One part shuts the gear end of a vacuum pump's 100 °C casing (248×176 mm, two 112 mm chambers) and holds both rotors' fixed 6205 bearings, each behind a 47×7 lip seal, a purge ring and a 31.8 mm rotor neck. From midway between the shafts (y ±40) on the casing face, x outward, it meets M8 casing screws at y,z (−112,±38), (112,±38), (−84,72), (84,±72), 8 mm dowels at (±114,−18), M5 retainer screws at (±40,±33), ten M6 gear-cover screws 74 mm round the shafts every 45°, an M12 lifting eye (x 24,y 0) and M6 stay screw (x 10,y −100) on top, M8 mounts at x 17.5, y −90 and 58, z −120, and an M10 catch bolt at y −52. Water (4 bar, R1/4, x 11, z ±58) and nitrogen (R1/8, x 7.5, z 0) enter from −y, gear oil gathers at z 12; half of 145 kg hangs here; 1,500 yearly.

Thickness follows from what each shaft passes: a 5 mm neck, 5 mm of purge ring, 9.5 mm for the lip seal and 15.5 mm for the bearing with its shim make 35 mm. The bores step up outward, 32, 38, 47 and 52 mm, so both shafts' seats are cut from one side in one set-up, which holds the 80 mm centres.

Ductile iron, sand-cast with its two legs, grows with an iron casing and takes the eye's thread. An O-ring groove runs 64 mm round both shafts, outside the chambers.

A 4 mm gallery, 7.5 mm from the casing face, meets both purge rings. Two 8 mm water ways pass above and below the bearings, joined by a third at y 98. They are gun-drilled, and at least 4 mm of iron parts them from the casing face. A slot 48 x 8 mm, 17.5 mm deep, reaches past the bearing seats and leads oil in behind both bearings.

The model, in CadQuery:

```python
"""Gear end plate. The casing face lies at x = 272; y and z start midway between the shafts."""

import math
import cadquery as cq

BOTH = (-1, 1)
CLEAR = {8: 9}  # clearance holes
COARSE = {5: 0.8, 6: 1, 8: 1.25, 10: 1.5, 12: 1.75}
TAP_DRILL = {5: 4.2, 6: 5, 8: 6.8, 10: 8.5, 12: 10.2}
PIPE_8, PIPE_8_CORE, PIPE_4 = 9.73, 8.8, 13.16  # R1/8 and R1/4 pipe threads
PORT_DEPTH = 10
GROOVE_W = 4
GROOVE_H = 2.3
DOWEL_SLIP = 8.02
BASE_T = 10
BASE_Z = 70
DECK_Z = BASE_Z + BASE_T
INLET_X = 296
EYE_X = 296
PUMP_Z = 240
CENTRES = 80
SHAFT_Y = (-CENTRES / 2, CENTRES / 2)  # drive, driven
CASING_X = (36, 272)
HALF_W = 124
HALF_H = 88
CORNER_R = 24
STOCK = 2.5
CAST_DRAFT = 1.5
CAST_R = 3
END_SEAL_R = 64  # centre line of the O-rings
PLATE_T, PLATE_SINK = 35, 9
PLATE_PATTERN = [(a * y, b * z) for y, z in ((84, 72), (112, 38)) for a in BOTH for b in BOTH]
PLATE_BOLTS = PLATE_PATTERN[1:]  # at the gear end the exhaust passage takes one screw's place
PLATE_DOWELS = ((-114, -18), (114, -18))
RING_R = 74
RING_BOLTS = [(s * (CENTRES / 2 + RING_R * math.cos(math.radians(a))), RING_R * math.sin(math.radians(a))) for s in BOTH for a in range(-90, 91, 45)]
NECK_BORE = 32
NECK_L = 5
PURGE_D = 38
SEAL_D = 47
SEAL_AT = 10
BEARING_D = 52
BEARING_W = 15
SHIM_T = 0.5
BEARING_AT, PURGE_AT = PLATE_T - BEARING_W, (NECK_L + SEAL_AT) / 2
LEAD_IN = 0.6
PURGE_BORE = 4
PURGE_STEP = (6, 48)
RETAINER_SCREWS = [(y, s * 33) for y in SHAFT_Y for s in BOTH]
OIL_WAY_Z, OIL_WAY, OIL_WAY_DEPTH = 12, (48, 8), 17.5  # leads oil in behind both fixed bearings
LEG_Y = (-90, 58)
LEG_W = 40
MOUNT_H = 40
MOUNT_STUD = 23
LEG_X = CASING_X[1] + PLATE_T / 2
LEG_Z = DECK_Z + MOUNT_H - PUMP_Z
CATCH_Y = -52
CATCH_D = 10
CATCH_SEAT = 20
WATER_BORE = 11.8
JACKET_BORE, JACKET_X, JACKET_Y, JACKET_Z, JACKET_PORT_L = 8, CASING_X[1] + 11, 98, 58, 13
STAY_SCREW = (INLET_X - 14, -100)
PURGE_X = CASING_X[1] + PURGE_AT

inner, outer = CASING_X[1], CASING_X[1] + PLATE_T


def drill(body, face, d, depth, points):
    """Round holes from a face into the plate."""
    return body.cut(face.pushPoints(points).circle(d / 2).extrude(-depth))


def tap(body, face, d, depth, points):
    """A blind thread, drilled two pitches deeper."""
    body = drill(body, face, d, depth, points)
    return drill(body, face, TAP_DRILL[d], depth + 2 * COARSE[d], points)


def casting_outline(x, inset):
    """The casting's outline at one x, drawn in by its draft."""
    extra = STOCK + 1
    left, right = -HALF_W - extra + inset, HALF_W - inset
    bottom, top = -HALF_H + inset, HALF_H + extra - inset
    foot = LEG_Z - extra + inset
    (a, b), (c, d) = [(y - LEG_W / 2 - extra + inset, y + LEG_W / 2 - inset) for y in LEG_Y]
    corner, toe, root = CORNER_R - inset, 2 * CAST_R - inset, 2 * CAST_R + inset

    # the first leg runs into the rounded corner of the plate
    corner_y, corner_z = left + corner, bottom + corner
    reach = corner + root
    root_y = a - root
    root_z = corner_z - math.sqrt(reach**2 - (root_y - corner_y) ** 2)
    meet = (corner_y + (root_y - corner_y) * corner / reach, corner_z + (root_z - corner_z) * corner / reach)

    return (
        cq.Workplane("YZ", origin=(x, 0, 0))
        .moveTo(left, top - corner)
        .lineTo(left, corner_z)
        .tangentArcPoint(meet, relative=False)
        .tangentArcPoint((a, root_z), relative=False)
        .lineTo(a, foot + toe)
        .tangentArcPoint((a + toe, foot), relative=False)
        .lineTo(b - toe, foot)
        .tangentArcPoint((b, foot + toe), relative=False)
        .lineTo(b, bottom - root)
        .tangentArcPoint((b + root, bottom), relative=False)
        .lineTo(c - root, bottom)
        .tangentArcPoint((c, bottom - root), relative=False)
        .lineTo(c, foot + toe)
        .tangentArcPoint((c + toe, foot), relative=False)
        .lineTo(d - toe, foot)
        .tangentArcPoint((d, foot + toe), relative=False)
        .lineTo(d, bottom - root)
        .tangentArcPoint((d + root, bottom), relative=False)
        .lineTo(right - corner, bottom)
        .tangentArcPoint((right, bottom + corner), relative=False)
        .lineTo(right, top - corner)
        .tangentArcPoint((right - corner, top), relative=False)
        .lineTo(left + corner, top)
        .tangentArcPoint((left, top - corner), relative=False)
        .close()
        .val()
    )


# The edges that carry something have stock.
cast_l = PLATE_T + 2 * STOCK
casting = cq.Solid.makeLoft(
    [
        casting_outline(inner - STOCK, 0),
        casting_outline(inner - STOCK + cast_l, cast_l * math.tan(math.radians(CAST_DRAFT))),
    ],
    True,
)
machined = cq.Workplane("XY", origin=(inner, -HALF_W, LEG_Z)).box(PLATE_T, 2 * HALF_W, HALF_H - LEG_Z, centered=False)
plate = cq.Workplane(obj=casting).intersect(machined)

front = cq.Workplane("YZ", origin=(outer, 0, 0))  # points are (y, z)
flank = cq.Workplane("XZ", origin=(0, -HALF_W, 0))  # points are (x, z)
roof = cq.Workplane("XY", origin=(0, 0, HALF_H))  # points are (x, y)
feet = cq.Workplane("YX", origin=(0, 0, LEG_Z))  # points are (y, x)
belly = cq.Workplane("YX", origin=(0, 0, -HALF_H))

# water jacket
jacket_mouths = [(JACKET_X, s * JACKET_Z) for s in BOTH]
for d, depth in ((JACKET_BORE, HALF_W + JACKET_Y + 5), (WATER_BORE, JACKET_PORT_L), (PIPE_4, PORT_DEPTH)):
    plate = drill(plate, flank, d, depth, jacket_mouths)
for d, depth in ((JACKET_BORE, HALF_H + JACKET_Z + 5), (PIPE_8_CORE, JACKET_PORT_L), (PIPE_8, PORT_DEPTH)):
    plate = drill(plate, roof, d, depth, [(JACKET_X, JACKET_Y)])

plate = plate.cut(front.center(0, OIL_WAY_Z).slot2D(*OIL_WAY).extrude(-OIL_WAY_DEPTH))

# shaft bores, with lead-ins for the seals and bearings
bearing_seat = BEARING_AT - SHIM_T
bore_profile = [
    (0, 0),
    (0, NECK_BORE / 2),
    (NECK_L, NECK_BORE / 2),
    (NECK_L, PURGE_D / 2),
    (SEAL_AT, PURGE_D / 2),
    (SEAL_AT, SEAL_D / 2),
    (bearing_seat - LEAD_IN, SEAL_D / 2),
    (bearing_seat, SEAL_D / 2 + LEAD_IN),
    (bearing_seat, BEARING_D / 2),
    (PLATE_T - LEAD_IN, BEARING_D / 2),
    (PLATE_T, BEARING_D / 2 + LEAD_IN),
    (PLATE_T, 0),
]
for y in SHAFT_Y:
    bore = cq.Workplane("XY", origin=(inner, y, 0)).polyline(bore_profile).close().revolve(360, (0, 0, 0), (1, 0, 0))
    plate = plate.cut(bore)

# purge way
for d, depth in ((PURGE_BORE, HALF_W + SHAFT_Y[1]), PURGE_STEP, (PIPE_8_CORE, PORT_DEPTH + 2), (PIPE_8, PORT_DEPTH)):
    plate = drill(plate, flank, d, depth, [(PURGE_X, 0)])

# O-ring groove
groove_r = (END_SEAL_R + GROOVE_W / 2, END_SEAL_R - GROOVE_W / 2)
groove = (
    cq.Workplane("YZ", origin=(inner, 0, 0))
    .slot2D(CENTRES + 2 * groove_r[0], 2 * groove_r[0])
    .slot2D(CENTRES + 2 * groove_r[1], 2 * groove_r[1])
    .extrude(GROOVE_H)
)
plate = plate.cut(groove)

# screws and dowels
plate = drill(plate, front, CLEAR[8], PLATE_T, PLATE_BOLTS)
plate = drill(plate, front, 14, PLATE_SINK, PLATE_BOLTS)
plate = drill(plate, front, DOWEL_SLIP, PLATE_T, PLATE_DOWELS)
plate = tap(plate, front, 6, 15, RING_BOLTS)
plate = tap(plate, roof, 12, 24, [(EYE_X, 0)])
plate = tap(plate, feet, 8, MOUNT_STUD + 2, [(y, LEG_X) for y in LEG_Y])
plate = drill(plate, belly, CATCH_SEAT, STOCK, [(CATCH_Y, LEG_X)])
plate = tap(plate, belly.workplane(offset=-STOCK), CATCH_D, 16, [(CATCH_Y, LEG_X)])
plate = tap(plate, front, 5, 12, RETAINER_SCREWS)
plate = tap(plate, roof, 6, 11, [STAY_SCREW])

result = plate
```
